Two links push each wheel carrier of our robot down to lift the machine off its other wheels. Design the link.

Its upper pin moves sideways with a nut block and its lower pin moves up and down with the carrier. The pins are 165 mm apart, 10 mm in diameter and parallel. In work the link swings about 21°. The worst load is 1.15 kN of compression, when one link carries a whole side.

Each pin stands out from a flat face and offers 9.4 mm between that face and its retaining ring. Allow for dry flanged bushes, 12 mm outside, with a flange 1 mm thick against the face. Above the upper pin, a boss on the nut block begins 20 mm from the pin's centre.

Both links of a pair must be equally long, or the carrier jams. It runs dry, indoors, without grease. 2,000 a year.

Equal length matters more here than strength. The link is therefore a plain flat bar with two 12 mm eyes, drilled and reamed in one set-up at 165 mm.

It is 8 mm thick. With the 1 mm bush flange, that leaves 0.4 mm of play before the retaining ring. The bar is 24 mm wide with round ends, so its end stays 8 mm clear of the boss above the upper pin.

At the eye (24 - 12) x 8 = 96 mm² carries 1.15 kN, which is 12 MPa. By Johnson's formula the bar would buckle only at about 39 kN. Plain S235 is ample, and laser-cut plate needs no tooling. The bushes see 1,150/(10 x 9) = 13 MPa, which a dry lined bush takes at this slow swing. Zinc plating keeps rust off.

The part in CadQuery (millimetres):

```python
"""Lift link."""

import cadquery as cq

LINK_L = 165
LINK_T = 8
LINK_PIN_D = 10

link = (
    cq.Workplane("XY")
    .center(LINK_L / 2, 0)
    .slot2D(LINK_L + 24, 24)
    .rarray(LINK_L, 1, 2, 1)
    .circle((LINK_PIN_D + 2) / 2)
    .extrude(LINK_T)
)

result = link
```
